This is the outer, upper half of an exoskeleton's adjustable thigh. Its top end sits 25 mm deep in a socket of 30.2 mm bore, with a 4 mm cross pin running fore and aft 6 mm below that end. A 25 mm slide moves inside it, guided at its upper end by a plug of 25.7 mm. The slide carries a sprung 6 mm pin that must lock in eight positions, 12.7 mm apart, the highest 39 mm below the top end; a fingertip has to free it.

At the lower end a plastic sleeve, 26.95 mm outside and 24 long, fills the gap round the slide. A lever collar of 30.05 mm bore squeezes that end shut, and its 4 mm keeper screw enters from the rear, 7.5 mm above the end. Expect 1,100 N along the leg and up to 140 N m of sideways bending.

Socket and collar call for 30 mm outside, and the plug needs a 26 mm bore, so stock 30 x 2 tube in 6061 fits both. Bending of 140 N m gives about 121 MPa, against a yield of 275. The work is sawing, drilling and a short bore.

The eight holes face the rear, near the neutral axis of sideways bending. Each is dished to 7.5 mm so that a fingertip can reach the pin. Under the dish 1.25 mm of straight wall remains, which bears 1,100 N at about 150 MPa.

The lower end is bored to 27 mm for the sleeve. Two slits, 3 mm wide and 30 long, let the collar close it. They set the length: the lowest hole is 128 mm from the top, and another 41 mm holds the slits with solid tube above them, 169 mm in all. The keeper's hole is 4.2 mm and lies between the slits.

CAD program (CadQuery, mm):

```python
"""Thigh tube. Its lower end is at z = 0 and its top end at z = 169; +x points to the rear."""

import cadquery as cq

OUTER_D = 30
WALL = 2
CROSS_PIN = 4
INDEX_D, INDEX_PITCH, INDEX_HOLES, INDEX_DISH = 6, 12.7, 8, 7.5  # each hole is dished for a fingertip
THIGH_OUT = 0
THIGH_TUBE = 169
SLEEVE_D = 27
SLEEVE_L = 24
SLEEVE_FLANGE = 1
CLAMP_LIP = 1
SLIT_W, SLIT_L = 3, 30
PLUG_HEAD = 6
LOCK_AT = 24
COLLAR_PIN_AT, PLUG_FREE = 6, 1  # the socket's cross pin, from the tube's top; it stops the plug just past the first hole
THIGH_SET = THIGH_TUBE - COLLAR_PIN_AT - CROSS_PIN / 2 - PLUG_FREE - PLUG_HEAD - THIGH_OUT
CLAMP_H = 14
KEEPER = 4
KEEPER_AT = 2.5
KEEPER_HOLE, KEEPER_IN = KEEPER + 0.2, CLAMP_H / 2 - CLAMP_LIP + KEEPER_AT


def rod(d, z):
    """What a drill takes out: a cylinder along x, through both walls."""
    return cq.Workplane("YZ", origin=(0, 0, z)).circle(d / 2).extrude(OUTER_D, both=True)


def index_holes(slide_top, out):
    return [slide_top - LOCK_AT + out - k * INDEX_PITCH for k in range(INDEX_HOLES)]


length = THIGH_TUBE
index = index_holes(THIGH_SET, THIGH_OUT)
pin_at = COLLAR_PIN_AT

sleeve = cq.Workplane("XY").circle(SLEEVE_D / 2).extrude(SLEEVE_L)
slit = cq.Workplane("XZ").slot2D(2 * SLIT_L, SLIT_W, 90).extrude(OUTER_D, both=True)

result = (
    cq.Workplane("XY")
    .circle(OUTER_D / 2)
    .circle(OUTER_D / 2 - WALL)
    .extrude(length)
    .cut(rod(CROSS_PIN, length - pin_at))
    .cut(sleeve)
    .copyWorkplane(cq.Workplane("YZ", origin=(OUTER_D / 2, 0, 0)))
    .pushPoints([(0, z) for z in index])
    .cskHole(INDEX_D, INDEX_DISH, 90, depth=3 * WALL)
    .cut(rod(KEEPER_HOLE, KEEPER_IN - SLEEVE_FLANGE))
    .cut(slit)
)
```
